Two legs carry the front wheels of a 4,000 kg stacker. Each is a closed box. This part forms the top and the outer side; x is measured from the truck's centre, y forwards, z from the floor.

- Close the box over an inner web, 25 mm thick from x 635 outward, and a sole, 20 mm thick from z 60 upward.
- Run from a cast fairing at y 319 to an end plate at y 1,536. That plate covers x 635 to 823 and z 60 to 253; finish flush with it. Its corners are square; the fairing's upper outer edge has a 12 mm radius.
- The wheel at y 1,728 pushes up with 27 kN. The leg is held at a gusset whose front face is at y 850.
- Carry a rail for a rubber safety edge along the outside at z 94.
- Leave no sharp edge along the top, where people pass.
- 240 a year, left and right.

At the gusset the leg sees 27 kN × 0.878 m = 23.7 kN m. I close the box with one folded sheet of 10 mm S235, 1,217 mm long, 193 high and 188 wide.

With web and sole, the section has a second moment of about 55 × 10⁶ mm⁴. The top fibre lies 107 mm from the neutral axis, so it bears about 46 MPa. Mild steel is enough, and it folds well at this thickness.

Two separate plates would need a long weld on the upper outer corner, which is the edge that people meet. The fold puts a 25 mm outside radius there instead. Its inside radius is 15 mm, one and a half times the thickness.

Left square, the sheet's inner top edge, at x 635, would be sharp where people pass, so it is rounded to 3 mm along its whole length. At the upper outer corner the end plate stands 10 mm proud of the fold, and the fairing 5 mm. Once the leg is welded, both steps are filled with weld and ground to a slope 30 mm long before coating. Toward the end plate that slope runs out into a square corner, so its edge and both upper corners of the plate are ground to a 3 mm radius as well. The fills belong to the welded leg and not to the sheet, so the model below leaves them out.

The section is the same along the whole length and has no holes, so the same piece turned end for end serves the other leg. It is cut flat, rounded along its inner top edge, folded once, welded in, filled and ground at both ends of the fold, and coated.

The part in build123d (millimetres):

```python
"""Leg shell of the right leg, drawn on end.

x is as in the brief, y is the height above the floor, and z runs rearward from the end plate at the brief's y 1,536.
"""

from build123d import *

BODY_HALF = 635
UNDERSIDE = 60
LEG_OUT = 823
LEG_TOP, LEG_REAR = 253, 319
LEG_SHELL_T, LEG_BEND = 10, 15
LEG_EDGE = 3  # radius of the inner top edge, where people pass
LEG_END_T = 12
AXLE_Y = 1728
WHEEL_CHEEK_HALF = 180
LEG_FRONT = AXLE_Y - WHEEL_CHEEK_HALF - LEG_END_T


def outline(*corners, on=Plane.XY):
    """A sketch through corners (u, v) or (u, v, radius)."""
    turn = sum(a[0] * b[1] - a[1] * b[0] for a, b in zip(corners, corners[1:] + corners[:1]))
    with BuildSketch() as sketch:
        Polygon(*[c[:2] for c in (corners if turn > 0 else corners[::-1])], align=None)
        for u, v, radius in (c for c in corners if len(c) > 2):
            fillet(sketch.vertices().sort_by_distance((u, v, 0))[0], radius)
    return on * sketch.sketch


def strip(thick, radius, *line, on=Plane.XY):
    """The section of a bent sheet. It lies to the left of line; radius is the inside of its bends."""
    points = [Vector(*p) for p in line]
    ways = [(b - a).normalized() for a, b in zip(points, points[1:])]
    near, far = [], []
    for p, a, b in zip(points, ways[:1] + ways, ways + ways[-1:]):
        turn = a.cross(b).Z
        q = p + Vector(-a.Y - b.Y, a.X + b.X) * (thick / (1 + a.dot(b)))
        bent = abs(turn) > 1e-6
        near.append((p.X, p.Y, radius + thick * (turn > 0))[:2 + bent])
        far.append((q.X, q.Y, radius + thick * (turn < 0))[:2 + bent])
    return outline(*near, *far[::-1], on=on)


with BuildPart() as shell:
    extrude(strip(LEG_SHELL_T, LEG_BEND, (LEG_OUT, UNDERSIDE), (LEG_OUT, LEG_TOP), (BODY_HALF, LEG_TOP)), LEG_FRONT - LEG_REAR)
    fillet(shell.edges().filter_by(Axis.Z).sort_by_distance((BODY_HALF, LEG_TOP, 0))[0], LEG_EDGE)
    # The weld fills at both ends of the fold are made on the welded leg, and left undrawn

result = shell.part
```
